Sloping armour on a toy robot needs a small bracket, which also rings the ends of its blaster, four at a time on an M4 stud. One M4 screw fixes it to a flat face that ends at most 5 mm beyond the screw; measured from under that screw's head, along the face and back past it, the second M4 screw sits at 9.9 and 5.8 mm for the instep plate and at 12.0 and 9.6 mm for the shoulder pad, on a surface that slopes 60° from the face. Nuts are 7 mm across flats and may lie on the inside of the bracket. A child may lift the whole robot by a pad, which puts 5 N square to the slope at the pad's screw. With 16 in each robot, 320,000 are needed a year.

The two positions of the second screw lie on one sloping line, 4.3 mm apart. A single bracket with a slot serves both. It is 0.76 mm DC01 steel, 10 mm wide, pierced and folded through 60° in a progressive die, then tumbled and zinc plated.

The slot's centres run from 5.6 to 10.3 mm beyond the bend. A nut measures 8.1 mm over its corners, so even at the near end it clears the bend by 1.5 mm. The round end of the leg is concentric with the slot's far end.

The weakest section is at the fixed hole, where 5.7 mm of width is left. The pad's 5 N acts 14.3 mm away: 71 N mm / 0.55 mm³ = 130 MPa, just below where DC01 may start to yield. A much harder pull will bend it, and it can be bent back.

The part in FreeCAD (millimetres):

```python
"""Obtuse angle."""

import FreeCAD as App
import Part
from FreeCAD import Vector
from math import cos, radians, sin

SHEET = 0.76  # 22 gauge strip
BEND_R = 0.5
WIDTH = 10  # of the bracket
HOLE = 4.3  # clearance for M4 (ISO 273, fine series)
ANGLE_ROOT, ANGLE_LEG, ANGLE_SLOT = 5.8, 15.3, (5.6, 10.3)  # hole to bend, slotted leg, the slot's two centres
OBTUSE_BEND = 60


def bend_axis(root):
    return Vector(0, root, SHEET + BEND_R), Vector(1, 0, 0)


def bend_section(root, width):
    x = width / 2
    return Part.Face(Part.makePolygon([
        Vector(-x, root, 0),
        Vector(x, root, 0),
        Vector(x, root, SHEET),
        Vector(-x, root, SHEET),
        Vector(-x, root, 0),
    ]))


def leg_plane(root, angle):
    """The outside of a leg that is folded up at y = root; y runs along the leg from the end of the bend."""
    turn, outside = radians(angle), BEND_R + SHEET
    return App.Placement(
        Vector(0, root + outside * sin(turn), outside * (1 - cos(turn))),
        App.Rotation(Vector(1, 0, 0), angle),
    )


def tongue(length):
    """A leg with a round end, from y = 0 to length."""
    x, y = WIDTH / 2, length - WIDTH / 2
    return Part.Face(Part.Wire([
        Part.LineSegment(Vector(-x, 0, 0), Vector(x, 0, 0)).toShape(),
        Part.LineSegment(Vector(x, 0, 0), Vector(x, y, 0)).toShape(),
        Part.Arc(Vector(x, y, 0), Vector(0, length, 0), Vector(-x, y, 0)).toShape(),
        Part.LineSegment(Vector(-x, y, 0), Vector(-x, 0, 0)).toShape(),
    ]))


def slot(start, end, width):
    """A slot along y, with the centres of its round ends at start and end."""
    r = width / 2
    return Part.Face(Part.Wire([
        Part.LineSegment(Vector(r, start, 0), Vector(r, end, 0)).toShape(),
        Part.Arc(Vector(r, end, 0), Vector(0, end + r, 0), Vector(-r, end, 0)).toShape(),
        Part.LineSegment(Vector(-r, end, 0), Vector(-r, start, 0)).toShape(),
        Part.Arc(Vector(-r, start, 0), Vector(0, start - r, 0), Vector(r, start, 0)).toShape(),
    ]))


bend = OBTUSE_BEND
up = Vector(0, 0, SHEET)

base = tongue(ANGLE_ROOT + WIDTH / 2).extrude(up)
base = base.transformed(App.Placement(Vector(0, ANGLE_ROOT, 0), App.Rotation(Vector(0, 0, 1), 180)).toMatrix())
base = base.cut(Part.makeCylinder(HOLE / 2, SHEET))

corner = bend_section(ANGLE_ROOT, WIDTH).revolve(*bend_axis(ANGLE_ROOT), bend)

leg = tongue(ANGLE_LEG).extrude(up).cut(slot(ANGLE_SLOT[0], ANGLE_SLOT[1], HOLE).extrude(up))
leg = leg.transformed(leg_plane(ANGLE_ROOT, bend).toMatrix())

angle = base.multiFuse([corner, leg]).removeSplitter()

result = angle
Part.show(result)
```
